- A drag chain lies behind a gantry robot's beam and rolls to and fro. This part carries its lower run.
- Datum: the middle between the beam's two brackets, the beam's vertical back face, and the chain's underside.
- Chain: 38 mm wide, 18 mm high, centred 34 mm behind the beam. Its fixed end is held from above by two M3 screws, 651 mm right of the middle, 27 and 41 mm behind the beam.
- Support is wanted from 680 mm right to 744 mm left; farther out the chain carries itself.
- Beam: a slot for M5 nuts runs along its back, 22.5 mm below the chain.
- Cables: six P-clips are held under the heads of the tray's screws. Four take a cable, 600 and 300 mm right, at the middle and 300 mm left; two take a connector, 510 mm right and left.
- Two brackets, 12 mm thick, cover the beam's back from 641 mm outward on both sides.
- Load: a fitter's push of 150 N anywhere on the outer edge, within 0.6 of yield.
- Indoors, one per robot, 200 a year.

A long, light shelf with few holes suits sheet: 3 mm 5052-H32, laser cut, bent and powder coated, 1,424 mm long. A flange hangs 32 mm down the beam's back and takes seven M5 screws. The floor runs out under the chain, and a lip rises 12 mm at the edge. The lip stands at 59 mm, so the chain's edge at 53 mm stays clear of the bend.

Past ±638 mm the flange and the first 14 mm of floor are cut away to clear the brackets. At the left, 106 mm of floor then hangs free, and this settles the lip. A push of 150 N there gives 15.9 N m. The floor alone (46.5 x 3 mm, 72 mm³) would see 220 MPa and bend for good. With a 10 mm lip the section would have about 137 mm³ about its level axis, which would give 116 MPa, 0.6 of the sheet's 193 MPa yield. But with a lip on one side only it also bends sideways, which would leave about 117 mm³ at the lip's top: 136 MPa, 0.7 of yield and about 20 MPa over the load's limit. So the lip rises 12 mm: that gives about 151 mm³ there, sideways bending included, and 105 MPa, 0.55 of yield.

Two M3 clinch nuts under the floor hold the chain's end, since 3 mm of aluminium is little for a thread.

The model, in CadQuery:

```python
"""Y tray."""

import cadquery as cq

CLEAR = {3: 3.4, 4: 4.5, 5: 5.5, 8: 9}
CLINCH = {3: (4.2, 6.3, 1.5), 4: (5.4, 7.9, 2)}  # shank, body, height
material, t, bend_r = "aluminium 5052-H32", 3.04, 4
SHEET_R = 3
SLOT_OFF = 12  # the slots in the beam's back lie this far above and below its mid-height
BEAM_BACK, BEAM_Z = 637, 340.5
LINK_P = 22
LINK_SCREWS = (-7, 7)
Y_CHAIN_Y = 671
Y_TRAY_Z = 351
Y_CHAIN_ENDS = (640, 14)
TRAY_CLIPS = {-600: "Cable", -510: "Sensor", -300: "Cable", 0: "Cable", 300: "Cable", 510: "Sensor", 600: None}  # under the Y tray's screws, from the right


def link_holes(d, x, y):
    """d is a clinch nut's shank, or 3 where the sheet is thick enough to be tapped."""
    return [(d, x + off, y) for off in LINK_SCREWS]


drop, reach, lip, span = 32, 59, 12, (-680, 744)
notches = [(14, -680, -638), (14, 638, 744)]
flange_holes = [(CLEAR[5], y, BEAM_Z - SLOT_OFF - Y_TRAY_Z) for y in TRAY_CLIPS]
floor_holes = link_holes(CLINCH[3][0], Y_CHAIN_Y - BEAM_BACK, -Y_CHAIN_ENDS[0] - LINK_P / 2)


def sheet_corners(part, thickness):
    """The edges through the sheet at the blank's corners."""
    return part.edges().filter(lambda e: e.geomType() == "LINE" and abs(e.Length() - thickness) < 0.001)


outer_r = bend_r + t
lip_in, lip_out = reach - t / 2, reach + t / 2

part = (
    cq.Workplane("XZ", origin=(0, span[1], 0))
    .moveTo(0, -drop)
    .lineTo(0, -outer_r)
    .tangentArcPoint((outer_r, outer_r))
    .lineTo(lip_in - bend_r, 0)
    .tangentArcPoint((bend_r, bend_r))
    .lineTo(lip_in, lip)
    .lineTo(lip_out, lip)
    .lineTo(lip_out, bend_r)
    .tangentArcPoint((-outer_r, -outer_r))
    .lineTo(outer_r, -t)
    .tangentArcPoint((-bend_r, -bend_r))
    .lineTo(t, -drop)
    .close()
    .extrude(span[1] - span[0])
)

for x, y0, y1 in notches:
    notch = cq.Workplane("XY", origin=(0, y0, -drop)).box(x, y1 - y0, drop, centered=False)
    part = part.cut(notch)

part = sheet_corners(part, t).fillet(SHEET_R)

for d, y, z in flange_holes:
    part = part.cut(cq.Workplane("YZ").center(y, z).circle(d / 2).extrude(t))
for d, x, y in floor_holes:
    part = part.cut(cq.Workplane("XY").center(x, y).circle(d / 2).extrude(-t))

result = part
```
